A benchtop hammer mill has its own two-pole induction motor, which gives 5 N·m at 2,840 rpm and 9 N·m at peak. This part carries the current in the rotor.

- Rotor core: 90 mm long, ground to Ø71.2 once this part is in it. It has 18 round-ended slots of 4 × 11.6 mm, centred 29.3 mm from the axis and skewed by 15° from end to end.
- The finished rotor goes in through the stator's Ø72 bore.
- A Ø31 shaft collar seats on the core's upper face.
- Free length beyond the core: 23 mm above, 26 mm below.
- The air round the ends of the windings must be stirred.
- The rotor is balanced by taking metal off this part.
- The core, with this part in it, is heated once to 300 °C to go on the shaft.
- 1,500 a year.

The slots fix the bars, so the choices lie in the end rings. With 18 bars and two poles, a ring carries 1 / (2 sin 10°) = 2.9 times a bar's current. Each ring is 7 mm high and about 19 mm wide: 132 mm² against a bar's 43, or 3.1 times.

The rings are Ø70.6, so they stay 0.3 mm inside the ground core. Their Ø32 bore clears the shaft's collar by 0.5 mm. Six blades on each ring, 8 mm high, stir the air. Six Ø7 pegs stand between them and are clipped for balance.

The cage is pressure die cast into the raw core. That fills the skewed slots and joins bars and rings in one shot. Two opposite pegs also take the gates.

The metal is 99.5% aluminium, which is usual for cast rotor cages, and the bars are sized for it. A380, the common die-casting alloy, conducts less than half as well. At 5 N·m the slip would grow from 160 rpm to over 320, so the motor would run below 2,700 rpm instead of at 2,840, with more than twice the heat in the cage. Speed and losses stay unproven until a motor with this cage has run under load.

The model, in build123d:

```python
"""Rotor cage, die cast in 99.5% aluminium."""

from build123d import *

CORE_H = 90
STATOR_SLOTS = 24
BARS, BAR_AT, BAR_W, BAR_L, SKEW = 18, 29.3, 4, 11.6, 360 / STATOR_SLOTS
END_RING_D, END_RING_BORE, END_RING_H = 70.6, 32, 7  # bars and rings are sized for 99.5% aluminium, which conducts 58% as well as copper
WAFTERS, WAFTER_AT, WAFTER_L, WAFTER_T, WAFTER_H, WAFTER_DRAFT = 6, 26, 12, 3.5, 8, 3  # blades on each end ring that stir the air
PEG_D = 7  # pegs between the blades are clipped for balancing
FLIP = Rot(180, 0, 0)


def level(z, az=0, radius=0):
    """Upright at a height, with x along a bearing."""
    return Rot(0, 0, az) * Pos(radius, 0, z)


def outline(*corners):
    """A polygon; a corner's third number rounds it."""
    with BuildSketch() as sketch:
        with BuildLine():
            Polyline(*[c[:2] for c in corners], close=True)
        make_face()
        for c in corners:
            if len(c) > 2:
                fillet(sketch.vertices().sort_by_distance((*c[:2], 0))[0], c[2])
    face = sketch.face()
    return face if face.normal_at().Z > 0 else -face


def half_section(*corners):
    """Radii and heights of a round piece."""
    return Plane.XZ * outline(*corners)


def roots(faces):
    """The edges round whatever stands on these faces."""
    return ShapeList(edge for face in faces for wire in face.inner_wires() for edge in wire.edges())


def skewed_bar(steps=4):
    with BuildPart() as bar:
        for k in range(steps + 1):
            with BuildSketch(Plane(level(k * CORE_H / steps, k * SKEW / steps, BAR_AT))):
                SlotOverall(BAR_L, BAR_W)
        loft(ruled=True)
    return bar.part


def end_rings():
    inner, outer = END_RING_BORE / 2, END_RING_D / 2
    with BuildPart() as ring:
        revolve(half_section((inner, 0), (outer, 0), (outer - 0.3, END_RING_H, 1), (inner + 0.5, END_RING_H, 1)), Axis.Z)
        with BuildSketch(Plane.XY.offset(END_RING_H)):
            with PolarLocations(WAFTER_AT, WAFTERS, 180 / WAFTERS):
                SlotOverall(WAFTER_L, WAFTER_T)
            with PolarLocations(WAFTER_AT, WAFTERS):
                Circle(PEG_D / 2)
        extrude(amount=WAFTER_H, taper=WAFTER_DRAFT)
        fillet(roots(ring.faces().filter_by(Plane.XY)).filter_by(lambda e: e.length < END_RING_BORE), 1)
    return [FLIP * ring.part, level(CORE_H) * ring.part]


bar, rings = skewed_bar(), end_rings()
with BuildPart() as cage:
    add(rings)
    with PolarLocations(0, BARS):
        add(bar)

result = cage.part
```
